One M2 screw has to clamp two round switches at once in a gripper's end piece, and this loose wedge does it. Datum: the screw's axis, on the wedge's inner face, with the wedge drawn fully outward; Y up, Z outward.

The switches are 4 mm in diameter, with their axes along Z at (±2.75, 5.93). They have 0.1 mm of play in their bores.

The wedge works in a pocket 5.2 mm wide and 2.6 mm deep, whose lower corners have a 1.05 mm radius. A ramp under it rises outward at 30° to the screw, from Y -2.48 at Z 0 to Y -1.32 at Z 2. The screw draws the wedge 0.6 mm outward, so the ramp lifts it by 0.35 mm. It must grip before that travel ends.

Switches are pushed in from outside while the wedge hangs loose, and it must not block them. Clamping is by hand screwdriver. 1,000 a year.

The piece is mostly thread and sliding faces, and its M2 thread is only 2 mm long. Stainless 303 holds such a thread better than aluminium and mills well. Outline, ramp, lead-ins and thread are cut on the end of a bar, and the wedge is parted off.

It is 5 mm wide, 2 mm thick and 7.5 mm high. The thickness leaves the 0.6 mm of travel in the pocket.

The top is a roof with two 30° slopes, so it pushes both switches outward and up against their bores. Fully drawn, the slopes would come within 1.8 mm of the switches' axes. The switches' radius is 2 mm, so the roof grips them before the travel is used up.

The foot has the ramp's 30° on its underside and narrows to 2 mm, which clears the pocket's round corners. A 0.5 mm chamfer along the outer edge of both slopes lets an entering switch push the loose wedge aside.

CAD program (build123d, mm):

```python
"""Sensor wedge. Origin: on its thread's axis, on its inner face; +Z looks outward."""

from math import cos, radians, tan
from build123d import *

M2 = (2, 0.4)
sensor_y = 2.75
sensor_z = 23.5
clamp_z = 17.4
wedge_t, wedge_w, wedge_foot_w = 2, 5, 2
wedge_travel = 0.6                                  # it meets the sensors half way
wedge_reach, wedge_top_z, roof_angle = 1.8, 22.6, 30    # without sensors its roof comes this near to their axes
wedge_lead = 0.5                                    # a sensor pushes the loose wedge aside by this chamfer
ramp_z, ramp_angle = 16.25, 30                      # the screw draws it up this ramp
wedge_z = clamp_z + wedge_travel / 2 * tan(radians(ramp_angle))     # drawn right up, as no sensors are fitted
ON_BASE = (Align.CENTER, Align.CENTER, Align.MIN)


def wedge_outline():
    """A roof that presses on both sensors, over a foot that clears the pocket's corners."""
    slope = tan(radians(roof_angle))
    ridge = sensor_z + sensor_y * slope - wedge_reach / cos(radians(roof_angle)) - wedge_z
    top, heel = wedge_top_z - wedge_z, ramp_z - wedge_t * tan(radians(ramp_angle)) - wedge_z
    flank = [(wedge_foot_w / 2, heel), (wedge_w / 2, 0), (wedge_w / 2, ridge - wedge_w / 2 * slope), ((ridge - top) / slope, top)]
    with BuildSketch(mode=Mode.PRIVATE) as outline:
        Polygon(*flank, *[(-x, y) for x, y in reversed(flank)], align=None)
    return outline.sketch


def roof_edges():
    """The roof's two slopes, on the wedge's outer face."""
    return (Pos(0, 0, wedge_t) * wedge_outline()).edges().group_by(Axis.Y)[-2]


toe = ramp_z - wedge_z
heel = toe - wedge_t * tan(radians(ramp_angle))
with BuildPart() as wedge:
    extrude(wedge_outline(), amount=wedge_t)
    # lead-in along both slopes of the roof, and the ramp under the foot
    for slope in roof_edges():
        with BuildSketch(Plane(slope @ 0.5, x_dir=(0, 0, 1), z_dir=slope % 0.5)):
            RegularPolygon(wedge_lead, 4)
        extrude(amount=slope.length, both=True, mode=Mode.SUBTRACT)
    with BuildSketch(Plane.YZ):
        Polygon((heel, 0), (toe, wedge_t), (heel, wedge_t), align=None)
    extrude(amount=wedge_w, both=True, mode=Mode.SUBTRACT)
    Cylinder(M2[0] / 2, wedge_t, align=ON_BASE, mode=Mode.SUBTRACT)

result = wedge.part
```
